Between the steel deck of a pool robot and its lift-off dome, a ring must stop the pump from drawing unfiltered water, and must guide the dome home. 200 a year; the maker has no large moulding press.

Datum: deck face and dome axis. Angles run from the robot's front, anticlockwise seen from above.
- The deck is flat out to 205 mm each side. Four blocks on it, at 60, 150, 240 and 330 degrees, take M4 screws 7.5 mm up. Their ends stand at a radius of 201.6 mm and lean in 3 degrees.
- Dome skirt: inside radius 195.6 mm at its foot, 21.7 mm up, leaning in 0.136 mm per mm. It has a hollow wing on two opposite sides, with 14 mm of free width at a radius of 193 mm, 64 degrees from the robot's long axis. The dome must not close when it is turned wrong.
- A foam ring, radii 166 to 172 mm, must be squeezed to 5.4 mm under the dome's shoulder, which is 120.7 mm up.
- Catch tongues reach in to a radius of 191.5 mm, 30.7 to 35 mm up, at 138 and 318 degrees.
- A filter 314 mm across lifts out through the middle.
- Suction inside: up to 8.5 kPa.

The ring is over 400 mm across, so it is vacuum formed from 4 mm ASA over a raised tool. Then it is trimmed, and its top is routed open. The wall comes out near 2.4 mm.

An outer wall with 3 degrees of draft stands on the deck at a radius of 204.5 mm and ends in a ledge 21 mm up, just under the dome's foot. Its trimmed edge lies on a bead of sealant, since a bare one would let unfiltered water in under it. From the ledge an inner wall climbs inside the dome to 115.3 mm, where a flat lip carries the foam. The 330 mm opening passes the filter. At the height of the tongues this wall has drawn in to a radius of about 190.5 mm, so they clear it.

Eight ribs are formed into the inner wall. Their lower 15 mm follow the skirt with 0.4 mm of play, and a cone above, which sinks into the wall after 22 mm, leads the dome in. Four of them flank the catches and back the skirt there.

Four pegs, 8 mm high, stand where the wings are hollow. A dome that is turned wrong rests on them, too high for the catches to shut.

The part in CadQuery (millimetres):

```python
"""Rim. Z is the height above the floor, with the deck's face at 137; X points to the robot's front."""

import math
import cadquery as cq

DECK_Z = 137
CLEAR = {3: 3.4, 4: 4.5, 5: 5.5, 6: 6.6}
RIM_R, RIM_Z, RIM_DRAFT = 204.5, 158, 3
RIM_WALL = 2.4  # formed from 4 mm sheet
TRIM = 0.1  # a trimmed edge stands off its seat by the saw's scatter
TUB_R = 192
TUB_TOP_R = 178
TUB_MOUTH_R = 165
FOAM_T, FOAM_SQUEEZE = 8, 2.6  # soft EPDM sponge, which a hand presses home with about 40 N
RIM_KEY_R, RIM_KEY_D, RIM_KEY_TOP_D, RIM_KEY_H, RIM_KEY_ANGLE = 193, 14, 8, 8, 64.2  # clock the dome by its wings; on them it stands in the catches' way
RIB_R, RIB_H, RIB_LEAD, RIB_PLAY, RIB_ANGLES = 180, 15, 30, 0.4, (30, 54, 129, 147)  # these and their opposites centre the dome and back its skirt
RIM_SCREW_ANGLES = (60, 150, 240, 330)
BLOCK_W = 15
DOME_WALL = 3.3  # formed from 6 mm sheet
SKIRT_R = 199
SHOULDER_R = 185
SHOULDER_Z = 261
SKIRT_LEAN = (SKIRT_R - SHOULDER_R) / (SHOULDER_Z - RIM_Z)
TUB_Z = SHOULDER_Z - DOME_WALL - FOAM_T + FOAM_SQUEEZE


def polar(r, angle):
    return r * math.cos(math.radians(angle)), r * math.sin(math.radians(angle))


def outline(points):
    """A closed wire through (x, z) corners; a third number rounds that corner."""
    wire = cq.Wire.makePolygon([cq.Vector(p[0], 0, p[1]) for p in points], close=True)
    for x, z, *radius in points:
        if radius and radius[0] > 0:
            corner = cq.Vector(x, 0, z)
            nearest = min(wire.Vertices(), key=lambda v: (v.Center() - corner).Length)
            wire = wire.fillet2D(radius[0], [nearest])
    return wire


def turned(wire):
    """A solid of revolution about Z."""
    return cq.Workplane("XZ").add(wire).toPending().revolve(360, (0, 0, 0), (0, 1, 0))


def bore(d, depth, at=(0, 0, 0), along=(0, 0, 1)):
    """The tool for a hole that starts at a point and runs along a direction."""
    return cq.Workplane(obj=cq.Solid.makeCylinder(d / 2, depth, cq.Vector(at), cq.Vector(along)))


def rim_radius(z):
    return RIM_R - (z - DECK_Z) * math.tan(math.radians(RIM_DRAFT))


def rim_form(inset, foot):
    """The rim as a solid that stands on foot: inset 0 is its outside, RIM_WALL its inside."""
    # the section starts inset behind the axis, so that the offset brings it onto the axis
    section = outline([(rim_radius(foot), foot), (rim_radius(RIM_Z), RIM_Z, 5), (TUB_R, RIM_Z, 2), (TUB_TOP_R, TUB_Z, 6), (-inset, TUB_Z), (-inset, foot)])
    if inset:
        section = section.offset2D(-inset, "intersection")[0]
    form = turned(section)

    root, top = RIM_KEY_D / 2 - inset, RIM_Z + RIM_KEY_H - inset
    key = turned(outline([(0, RIM_Z - 6), (root, RIM_Z - 6), (root, RIM_Z), (RIM_KEY_TOP_D / 2 - 0.7 * inset, top, 3 - inset), (0, top)]))
    x, y = polar(RIM_KEY_R, RIM_KEY_ANGLE)
    for at in ((-x, -y), (-x, y), (x, -y), (x, y)):
        form = form.union(key.translate((*at, 0)))

    r, top = SKIRT_R - DOME_WALL - RIB_PLAY - RIB_R - inset, RIM_Z + RIB_H + RIB_LEAD
    rib = turned(outline([(0, RIM_Z - 6), (r + 6 * SKIRT_LEAN, RIM_Z - 6), (r - RIB_H * SKIRT_LEAN, RIM_Z + RIB_H), (4 - inset, top), (0, top)]))
    for angle in RIB_ANGLES:
        for turn in (0, 180):
            form = form.union(rib.translate((*polar(RIB_R, angle + turn), 0)))
    return form


def rim_screw_seat(angle):
    """The plane on the rim's outside that a screw head bears on."""
    z = DECK_Z + BLOCK_W / 2
    return cq.Plane(origin=(*polar(rim_radius(z), angle), z), normal=(*polar(1, angle), math.tan(math.radians(RIM_DRAFT))))


part = rim_form(0, DECK_Z + TRIM)
part = part.cut(rim_form(RIM_WALL, DECK_Z - 20))
part = part.cut(bore(2 * TUB_MOUTH_R, 20, (0, 0, TUB_Z - 10)))
for seat in map(rim_screw_seat, RIM_SCREW_ANGLES):
    part = part.cut(bore(CLEAR[4], 6, seat.origin + seat.zDir, seat.zDir * -1))

result = part
```
